A welded carriage is guided sideways by plastic pads of 84 x 30 mm. Behind each pad there is a gap to the carriage's wall, nominally 2 mm, but between 0.5 and 4 mm after welding. We need a filler that is chosen at assembly.

Two steel pins, 22 mm in diameter, cross the gap. They stand 56.2 mm apart on a level line, and each can be set up to 1 mm either way along it after the filler is in place. Eccentrics set them, so a pin also sinks as it moves, by 1 mm at either end. The filler must stay put without help. Side load is 200 N at most, with the carriage leaning on a slope. Grease and some rain get in. 800 a year.

The pins are there already, so the shim can hang on them. One closed hole of 22.5 mm locates it. A second closed hole would jam when the pins are set, since their distance can shrink or grow by 2 mm. So the other pin gets a notch, 22.5 mm wide and open at the end, whose round bottom lies 2 mm inside the nominal place. It stops the shim from turning and leaves the pin free to move. If one pin sinks by 1 mm and the other doesn't, the shim tilts with them by about 1°, and nothing jams.

The outline follows the pad, 84 x 30 mm. About 1,560 mm² remain, so 200 N presses with 0.13 MPa.

I cut it by laser from 2 mm S235 and zinc it. Other thicknesses need only another sheet under the same cutting path, which suits a part chosen by fit.

The part in CadQuery (millimetres):

```python
"""Pad shim."""

import cadquery as cq

GUIDE = 32
ROLLER = 24
ROLLER_PLAY = 0.1
ROLLER_Y = (GUIDE + ROLLER) / 2 + ROLLER_PLAY
BUSH_THROW = 1
PAD_L = 84
PAD_H = 30
PAD_HOLE = 22.5
SHIM_T = 2  # chosen from 0.5 to 4 at assembly, for the pad's play

pin_notch = PAD_L - 2 * ROLLER_Y + 4 * BUSH_THROW

result = (
    cq.Workplane("XY")
    .box(PAD_L, PAD_H, SHIM_T, centered=(True, True, False))
    .faces(">Z")
    .workplane(origin=(0, 0, SHIM_T))
    .pushPoints([(-ROLLER_Y, 0)])
    .hole(PAD_HOLE)
    .pushPoints([(PAD_L / 2, 0)])
    .slot2D(pin_notch + PAD_HOLE, PAD_HOLE)
    .cutBlind(-SHIM_T)
)
```
